A robot's encoders are kept alive by a small battery pack behind a steel panel. Service staff must be able to take the pack out without opening the panel, so this part closes the opening and brings the pack with it.

Positions are from the centre of the opening:
- opening 54 mm wide, 86 high;
- M4 threads in the panel at ±32 across and ±48 up;
- pack 50 × 58 × 18 mm, 75 g, with two 3 mm thick lugs for M3 screws at ±35 up;
- a connector with its hood comes within 42 mm on one side;
- a rubber seal lies between this part and the panel.

No dust may get through. 200 a year.

The part is a flat cover that doubles as the pack's carrier. It is laser-cut from 3 mm S235 and painted.

At 78 × 110 mm it overlaps the opening by 12 mm on every side, which leaves the seal a band with room for the screws. Its edge is 39 mm from the centre, 3 mm short of the connector's hood. Four 5 mm holes take the M4 screws.

The pack is screwed to the inner face through two M3 threads at ±35 mm. In 3 mm of steel they have six turns, plenty for 75 g, so no nuts or welded studs are needed. M3 × 6 screws pass the 3 mm lugs and end flush with the outer face. The threads go right through the sheet, so the screws are fitted with thread locker, which also seals them against dust.

The part in CadQuery (millimetres):

```python
"""Battery lid. The cells are changed on it, with the connector plate shut."""

import cadquery as cq

BATTERY_LUGS = 35
LID_SIZE = (78, 110)
LID_T = 3
LID_HOLES = (32, 48)
LID_SCREW_D = 4
BATTERY_SCREW_D = 3

lid = (
    cq.Workplane("XY")
    .rect(*LID_SIZE)
    .extrude(LID_T)
    .edges("|Z")
    .fillet(6)
)

# clearance holes for the lid screws
lid = (
    lid.faces(">Z")
    .workplane(origin=(0, 0, LID_T))
    .rarray(2 * LID_HOLES[0], 2 * LID_HOLES[1], 2, 2)
    .hole(LID_SCREW_D + 1)
)

# threads for the battery screws, at their full diameter
lid = (
    lid.faces(">Z")
    .workplane(origin=(0, 0, LID_T))
    .pushPoints([(0, -BATTERY_LUGS), (0, BATTERY_LUGS)])
    .hole(BATTERY_SCREW_D)
)

result = lid
```
